A driverless van's lidar must stand above the roof on something that doesn't shake. The plastic roof can't carry it, so a support rises from a steel deck below, through a slot in the roof.

Heights are from the ground; the support stands on the lidar's vertical axis.

- Deck's top face: 1,575 mm, steel sheet, with a 24 mm hole for the lead on the lidar's axis
- Underside of the lidar's steel seat, a ring with a 24 mm bore: 1,893 mm
- Roof slot: 120 mm wide, closed round the support afterwards
- A 6 mm lead runs from the deck to the lidar and should be protected on the way
- Carried at the top: about 1.2 kg with small cameras; the lidar's middle is about 40 mm above the seat's underside
- Shocks of 5 g; the support's own lowest frequency above 100 Hz
- Rain can reach it
- 1,500 a year

Stiffness decides this part, and a closed tube gives it while hiding the lead inside. I use square steel tube, 40 by 40 by 2 mm, 318 mm long, which just fills the height between deck and seat.

The load's centre lies about 40 mm above the tube, so I count a cantilever of 358 mm. Its stiffness is 3 × 210,000 × 69,400 / 358³ = 950 N/mm. With 1.2 kg on top and a quarter of the tube's own 0.73 kg, that puts its own frequency near 130 Hz, clear of the 100 Hz asked for. The deck's sheet below will lower the figure for the whole, so the foot needs tying to something firmer than sheet.

Strength is no issue: 5 g makes 59 N, or 21 N m at the foot, and 6 MPa.

Square faces also suit the plates that close the roof slot. The tube is S235, sawn square at both ends with no holes, welded to deck and seat, and powder coated with them.

The part in CadQuery (millimetres):

```python
"""Mast."""

import cadquery as cq

DECK_Z = 1573
PLATE_T = 2
MAST = (40, 40, 2)
LIDAR_Z = 1897


def box_tube(section, length):
    """A length of box section along z, about its middle, with parallel ends."""
    w, h, wall = section
    bore = cq.Workplane("XY").box(w - 2 * wall, h - 2 * wall, length).edges("|Z").fillet(wall)
    return cq.Workplane("XY").box(w, h, length).edges("|Z").fillet(2 * wall).cut(bore)


MAST_FOOT, MAST_PLATE_T = DECK_Z + PLATE_T, 4

result = box_tube(MAST, LIDAR_Z - MAST_PLATE_T - MAST_FOOT)
```
